- Outer half of a waving robot arm that visitors touch. The same piece serves left and right: 300 a year.
- Datum: shoulder axis, and the middle plane of a light band clamped between the arm's halves; y runs up along the arm.
- The band is a ring 8 mm thick and 5 mm wide. Its outline is 100 mm wide, from y = 62 to a rounded tip at y = -217, symmetrical about the long axis. It must not shift sideways.
- The inner half sends 2.9 mm thread-forming screws through at (±33, -32), (±26, -110) and (0, -190). They end 9 mm outward of the middle plane, and the last 2.3 mm is their point.
- A light's lead passes out to the band at the arm's top end, on the long axis.
- Outward room: 40 mm from the middle plane.
- Load: 80 N pulling outward at the tip.
- No fixing may show on the outside.

A smooth outside with bosses and ribs behind it calls for moulding, and one tool makes both arms' pieces because the outline is symmetrical. The material is ABS with an even 3 mm wall, painted. The inside is set in square to the outside at every point: a smaller dome of the same shape would thin the wall to about 2 mm near the tip, hardly more than the 1.9 mm root of a 1.75 mm rib behind it, and a sink mark would be likely to show through the paint.

The half is a shallow dome that rises 22 mm above the band and ends 26 mm from the middle plane. It opens straight off the tool, with 1 degree of draft on ribs and bosses.

A rib follows the outline 5.25 mm inside it and reaches 1 mm into the band's ring, so the band is located with 0.25 mm play. It is 1.2 mm thick at its edge and no more than 1.5 mm at its root, half the wall, because a long rib's sink mark shows as a line. It is interrupted by 20 mm on the long axis for the lead.

Five blind bosses, 5.6 mm at their ends, take the screws, which reach 6 mm in and bite with 3.7 mm of full thread. Pulling 80 N at the tip loads the lowest screw with about 80 x 107/80 = 107 N, or 3.2 MPa of shear on its thread.

The part in build123d (millimetres):

```python
"""Arm outer."""

import functools
import math
from bisect import bisect
from itertools import accumulate
from build123d import *

DRAFT = 1  # of ribs and bosses in the mouldings
PILOT = {2.2: 1.7, 2.9: 2.3, 3.5: 2.8}  # for thread-forming screws
ARM_X = 194
ARM_OUTLINE = [(0, 62), (35, 45), (50, 0), (48, -60), (40, -130), (29, -185), (17, -209), (0, -217)]
ARM_CREST = -50  # where the arm is thickest
BAND_T = 8
BAND_W = 5
ARM_OUT = 22
ARM_WALL = 3
ARM_SCREWS = [(-33, -32), (33, -32), (-26, -110), (26, -110), (0, -190)]
ARM_RIB_T = 1.2  # at its edge; its root stays within half the wall
ARM_RIB_GAP = 20


def tan(degrees):
    return math.tan(math.radians(degrees))


def spaced(fine, count, inset):
    """Points at even steps along a fine polygon, set in to its left."""
    run = [0, *accumulate((b - a).length for a, b in zip(fine, fine[1:]))]
    points = []
    for k in range(count + 1):
        i = min(bisect(run, s := run[-1] * k / count) - 1, len(fine) - 2)
        way = (fine[i + 1] - fine[i]).normalized()
        points.append(fine[i] + way * (s - run[i]) + Vector(-way.Y, way.X) * inset)
    return points


@functools.cache
def arm_outline(inset):
    points = ARM_OUTLINE[::-1] + [(-x, y) for x, y in ARM_OUTLINE[1:-1]]
    curve = Edge.make_spline([Vector(p) for p in points], periodic=True)
    return spaced([curve @ (k / 1200) for k in range(1201)], 48, inset)[:-1]


def arm_wire(inset, z=0):
    return Wire([Edge.make_spline([p + Vector(0, 0, z) for p in arm_outline(inset)], periodic=True, parameters=list(range(49)))])


def arm_level(height, inset, turn, top, z):
    """A level of the dome, drawn at z. Each point is set in square to the outside, which keeps the wall even."""
    crest, full, points = Vector(0, ARM_CREST), height / math.sin(top), []
    rise = (height - inset) * math.sin(abs(turn)) / math.sin(top)
    for p, q in zip(arm_outline(0), arm_outline(1)):
        inward, low, high = q - p, 0, top
        span = (crest - p).dot(inward)
        for _ in range(50):  # closes in on the place on the outside from which this point is set in
            t = (low + high) / 2
            out, up = full * math.cos(t), 0.85 * span * math.sin(t) * math.cos(t) ** -0.15  # the way the outside faces there
            depth = inset / math.hypot(out, up)
            low, high = (t, high) if full * math.sin(t) - up * depth < rise else (low, t)
        points.append(crest + (p - crest) * math.cos(t) ** 0.85 + inward * (out * depth) + Vector(0, 0, z))
    return Wire([Edge.make_spline(points, periodic=True, parameters=list(range(49)))])


@functools.cache
def arm_pillow(height, inset):
    """One side of the arm, from the light band to its crest: a tall dome, pressed flat."""
    turns, way, tall = [math.radians(a) for a in (-11, 0, 11, 22, 33, 44, 55, 65, 75, 84)], math.copysign(1, height), 120
    dome = Solid.make_loft([arm_level(abs(height), inset, t, turns[-1], way * tall * math.sin(t) / math.sin(turns[-1])) for t in turns])
    pressed = dome.transform_geometry(Matrix([[1, 0, 0, 0], [0, 1, 0, 0], [0, 0, (abs(height) - inset) / tall, way * BAND_T / 2]]))
    return pressed.split(Plane((0, 0, way * BAND_T / 2), z_dir=(0, 0, way)))


ARM_POST_Z = BAND_T / 2 - 1


def arm_rib(outer, inner, tip, way):
    """A rib along each long edge, which grows from its tip into the half that lies toward way; the light's lead passes between the two."""
    root = way * (BAND_T / 2 + 14)
    wall = lambda inset, side: Solid.make_loft([arm_wire(inset + side * abs(z - tip) * tan(DRAFT), z=z) for z in (tip, root)], ruled=True)
    with BuildPart() as rib:
        add(wall(outer, -1))
        add(wall(inner, 1), mode=Mode.SUBTRACT)
        with BuildSketch(Plane.XY.offset(tip - way)):
            Rectangle(ARM_RIB_GAP, 3 * ARM_X)
        extrude(amount=way * (abs(root - tip) + 2), taper=DRAFT, mode=Mode.SUBTRACT)
    return rib.part


def drafted(d, length):
    """A boss or a core pin along z, with its small end at the origin."""
    return Solid.make_cone(d / 2, d / 2 + length * tan(DRAFT), length)


def cored(d, length):
    """A pilot hole for a thread-forming screw, with its mouth at the origin."""
    return Solid.make_cone(d / 2 + 0.05, d / 2 + 0.05 - length * tan(0.6), length)


def arm_outer_body(inset):
    return arm_pillow(ARM_OUT, inset)


def arm_outer_fittings():
    """A rib that locates the light band, and the screw bosses."""
    with BuildPart() as fittings:
        add(arm_rib(BAND_W + 0.25, BAND_W + 0.25 + ARM_RIB_T, ARM_POST_Z, 1))
        with Locations(*[(x, y, ARM_POST_Z) for x, y in ARM_SCREWS]):
            add(drafted(5.6, ARM_OUT + 4))
            add(cored(PILOT[2.9], ARM_OUT + 4), mode=Mode.SUBTRACT)
    return fittings.part


body = arm_outer_body
fittings = arm_outer_fittings()

with BuildPart() as reach:
    Box(2 * ARM_X, 4 * ARM_X, BAND_T)
    add(body(ARM_WALL / 2))
with BuildPart() as half:
    add(body(0))
    add(body(ARM_WALL), mode=Mode.SUBTRACT)
    add(fittings & reach.part)

result = half.part
```
